This is the floor of a patio cart, and it also ties the four uprights together. The datum is the middle of its upper face.

- The uprights' inner sides are 640 mm apart. They have M6 threads 24 mm below the face, 215 mm in front of and behind the middle, with heads that stand 0.7 mm proud.
- A gas cylinder of 170 N has a 200 mm foot ring, centred 145 right and 60 forward. It stands on two separate rails, 24 mm wide, centred 80 and 210 to the right and 4 mm below the face. They run front to back, hang on this part, and go in once it is made.
- A dividing panel stands on it and is screwed down with M6 at 41 left, 140 in front and behind. It may bring down 200 N.
- The door's lower bush, 10 mm across, sits 306 right and 231 forward.

The cart is 480 mm deep. Rain gets in. We build 10,000 a year.

A pan with its edges turned down gives a flat floor and four stiff edges from one blank. It is DC01, 0.8 mm, blanked, folded and powder coated. The length is 638.6 mm, which clears the thread heads at both ends.

The front and back flanges are 48 mm deep and carry the rails' ends. The cylinder and the dividing panel together bend one by at most about 27 N·m. Counting the upright flange alone, that is 27,000 / 307 = 88 MPa, against a yield of at least 140. Return lips of 15 mm stiffen them further. The lips stop 28 mm short of the corners, so that the 24 mm rails can go in there and slide along.

A 205 mm hole lets the foot ring down onto the rails, and its edge keeps the ring from sliding. The end flanges are full depth only where they meet the uprights. Two 9 mm holes take rivet nuts for the dividing panel.

The part in FreeCAD (millimetres):

```python
"""Bottom. The origin is on the ground, 116 mm under the middle of the upper face; X points right and Y to the back."""

import FreeCAD as App
import Part
from FreeCAD import Vector

PAN_T = 0.8
LIP_SETBACK = 28
PAINT = 0.2  # room for the powder on two faces
NUT_HEAD = 0.5 + PAINT  # what is screwed to a rivet nut lies on its head
WIDTH = 740
DEPTH = 480
LEG = 50
FLOOR = 116
SKIRT = 48
SKIRT_END = 16
SKIRT_LIP = 15
END, BACK, FRONT = WIDTH / 2, DEPTH / 2, -DEPTH / 2
LEG_Y = BACK - LEG / 2
BAY_X, BAY_Y = END - LEG, BACK - LEG  # inner faces of the legs
PAN_END = BAY_X - NUT_HEAD
POST_X = -53
SCREW_INSET = 12
PIVOT_X = 306
PIVOT_INSET = 9
BOLT_D = 8
BUSH_WALL = 1
CYLINDER_X = 145
CYLINDER_Y = -60
CYLINDER_SEAT = 205
WIDE = {4: 5, 6: 7.5}  # where bends or welds lie between the holes
RIVET_NUT = {4: (6, 7), 6: (9, 11)}  # body diameter and length as set
SIDES = (-1, 1)


def block(length, width, height, low):
    """A box centred on the Z axis that stands on the height low."""
    return Part.makeBox(length, width, height, Vector(-length / 2, -width / 2, low))


def edges_along(solid, axis):
    """The straight edges of a box that run along the axis."""
    return [e for e in solid.Edges if abs(e.tangentAt(e.FirstParameter).dot(axis)) > 0.99]


def round_long(solid, radius):
    """Round all four edges along X."""
    return solid.makeFillet(radius, edges_along(solid, Vector(1, 0, 0)))


def round_ends(solid, radius):
    """Round the two upper edges along Y."""
    middle = solid.CenterOfMass.z
    upper = [e for e in edges_along(solid, Vector(0, 1, 0)) if e.CenterOfMass.z > middle]
    return solid.makeFillet(radius, upper)


def pan(length, width, top, depth, t, lip):
    """Four flanges turned down; front and back have return lips, which end short of the corners."""
    low = top - depth
    inner_length, inner_width = length - 4 * t, width - 4 * t

    # top with the front and back flanges
    long_way = round_long(block(inner_length, width, depth, low), 2 * t)
    long_way = long_way.cut(round_long(block(inner_length, width - 2 * t, depth - 2 * t, low + t), t))
    long_way = long_way.cut(block(inner_length, width - 2 * lip, 2 * t, low))
    for s in SIDES:
        setback = block(2 * LIP_SETBACK, 2 * width, 4 * t, low - 2 * t)
        long_way = long_way.cut(setback.translated(Vector(s * length / 2, 0, 0)))

    # top with the end flanges
    cross_way = round_ends(block(length, inner_width, depth, low), 2 * t)
    cross_way = cross_way.cut(round_ends(block(length - 2 * t, inner_width, depth - t, low), t))
    return long_way.fuse(cross_way).removeSplitter()


def hole(x, y, diameter):
    """A cutter for a hole through the upper face."""
    return Part.makeCylinder(diameter / 2, 2 * PAN_T, Vector(x, y, FLOOR - 2 * PAN_T))


bottom = pan(2 * PAN_END, DEPTH, FLOOR, SKIRT, PAN_T, SKIRT_LIP)

# between the legs the end flanges are low
bay = round_long(block(2 * BAY_X, 2 * BAY_Y, SKIRT, FLOOR - SKIRT_END - SKIRT), 5)
bottom = bottom.cut(bay)

for v in SIDES:
    screw = Part.makeCylinder(
        WIDE[6] / 2, 2 * BAY_X, Vector(-BAY_X, v * LEG_Y, FLOOR - SKIRT / 2), Vector(1, 0, 0)
    )
    bottom = bottom.cut(screw)

bottom = bottom.cut(hole(CYLINDER_X, CYLINDER_Y, CYLINDER_SEAT))
bottom = bottom.cut(hole(PIVOT_X, FRONT + PIVOT_INSET, BOLT_D + 2 * BUSH_WALL))
for s in SIDES:
    bottom = bottom.cut(hole(POST_X + SCREW_INSET, s * (BAY_Y - LEG), RIVET_NUT[6][0]))

result = bottom.removeSplitter()
Part.show(result)
```
